Here is a small one. A gearbox sits on a sliding plate, 15 mm thick, whose position sets the play in a rack drive. Design the fixed abutment for the M6 screw that pushes this plate along.

Distances are from the gearbox's axis, in the direction of the push screw. The sliding plate's edge is at 58 mm and moves 3 mm either way. The base plate on which your part stands ends at 77. The base has two M6 threads, at 67 mm, 16 mm to each side of the screw's line. The push screw should meet the plate's edge at half its thickness, and a thin nut locks it from outside. If the plate's own screws are loose, the drive can push back with 1.2 kN. There are three per machine, so 900 a year.

It takes a short bar with three holes. I saw it from 12 x 15 mm flat bar in S235, 50 long, and blacken it.

The 12 mm lies along the push screw. Centred on the threads at 67, the block runs from 61 to 73: the sliding plate can just use its full 3 mm, and 4 mm of base is left behind. All 12 mm are tapped M6, twice the screw's diameter, so the thread outlasts the screw. The height is 15, the same as the plate's, which puts the tapped hole at 7.5, half-way up the plate's edge.

Two 6.6 mm holes, 32 apart, take the holding screws, with 9 mm from each centre to the block's end. Friction has to hold the 1.2 kN. Two M6 screws at about 9 kN each give 2 x 9 x 0.15 = 2.7 kN.

CAD program (build123d, mm):

```python
"""Push block. Origin on the base plate, under the push screw's line, 67 mm from the gearbox's axis; x runs along the screw, away from the gearbox."""

from build123d import *

X = Vector(1, 0, 0)
Z = Vector(0, 0, 1)
CLEAR = {3: 3.4, 4: 4.5, 5: 5.5, 6: 6.6, 8: 9, 10: 11}  # ISO 273, medium
PLATE = 15
PUSH_W = 12
PUSH_L = 50
PUSH_SCREWS = (-16, 16)


def along(point, way):
    """A place at a point, with its z along way."""
    return Plane(Vector(point), z_dir=Vector(way)).location


def bosses(points, way, d, length, mode=Mode.ADD):
    with Locations(*[along(p, way) for p in points]):
        Cylinder(d / 2, length, align=(Align.CENTER, Align.CENTER, Align.MIN), mode=mode)


def holes(points, way, d, depth):
    bosses(points, way, d, depth, Mode.SUBTRACT)


with BuildPart() as push:
    with BuildSketch(Plane.XZ):
        Rectangle(PUSH_W, PLATE, align=(Align.CENTER, Align.MIN))
    extrude(amount=PUSH_L / 2, both=True)
    holes([(0, v, PLATE) for v in PUSH_SCREWS], -Z, CLEAR[6], PLATE)
    holes([(PUSH_W / 2, 0, PLATE / 2)], -X, 6, PUSH_W)

result = push.part
```
